To lock a plug in a switched socket, this part slides 20 mm sideways through the keyway, behind the plug's key, and must hold a 150 N pull even when it has not yet reached the far wall. The socket leans 15° to the cover, and the guide through both keyway walls is a hole with its front parallel to the cover and its back square to the pull; in the near wall, on the right, it is 4.5 mm high, 2.9 mm deep at the top and 4.2 mm at the bottom, and in the far wall, which has a closed chamber behind it, about 4.35, 2.8 and 4.0 mm; the keyway is at most 7.6 mm wide. Measured to the right from the keyway's middle, at OFF the tip must stay more than 3.8 mm away, and a slide 3.5 mm thick drives the other end in a pocket from 47.9 to 51.6 mm that reaches 4 mm above the top of the bolt. A blocked bolt is pushed with 220 N, splash water must not run through the guide, and 30,000 are made yearly.

The worst pull comes just before the tip reaches the far wall, when the bolt is a cantilever. With 150 N in the middle of the keyway, up to 3.8 mm from the near wall, the moment is 570 N·mm. The section is about 3.9 × 2.9 mm across the pull, so it sees 570 / 5.5 = 104 MPa. That rules out plain nylon and is close to the strength of damp PA6-GF30, so it has to be tested.

The section has just under 0.2 mm around it in the far wall and 0.25 mm in the near one, which leaves water little room but doesn't seal, so a splash test must show that none runs through. At OFF the far hole stands open, but only to its closed chamber. The section's front lies along the cover and its back leans by 15°, so the plug's key bears on a flat face and not on an edge.

At OFF the tip waits at least 0.6 mm outside the keyway, and a 0.6 mm chamfer leads it into the far wall. The bolt is 47.1 mm long. A lug at its other end, 3.5 mm long and 3.5 mm high, lets the slide draw it back.

Injection moulding forms the odd section and the lug in one piece.

The model, in CadQuery:

```python
"""Bolt at OFF: x to the right, y up, z out of the cover. The keyway's middle is at x = SOCKET_X, not at 0."""

from math import radians, tan
import cadquery as cq

SOCKET_X = -27.5
TILT = 15
KEYWAY_W = 7.6
SLIDE_Z = -12
BOLT_TOP, BOLT_W, BOLT_T, BOLT_END, BOLT_LUG, BOLT_BACK, BOLT_LEAD = -22.2, 4, 2.5, 24, 3.5, 0.6, 0.6
BOLT_TIP = SOCKET_X + KEYWAY_W / 2 + BOLT_BACK


def bolt_section():
    """Its front lies along the cover, its back square to the plug"""
    return (
        cq.Workplane("YZ", origin=(BOLT_TIP, BOLT_TOP, SLIDE_Z))
        .polyline([(0, 0), (-BOLT_W, 0), (0.05 - BOLT_W, -BOLT_T - BOLT_W * tan(radians(TILT))), (-0.05, -BOLT_T)])
        .close()
    )


bolt = bolt_section().extrude(BOLT_END - BOLT_TIP).faces("<X").edges().chamfer(BOLT_LEAD)
lug = cq.Workplane("XY", origin=(BOLT_END - BOLT_LUG, BOLT_TOP - 1, SLIDE_Z - BOLT_T)).box(
    BOLT_LUG, BOLT_LUG + 1, BOLT_T, centered=False
)

result = bolt.union(lug)
```
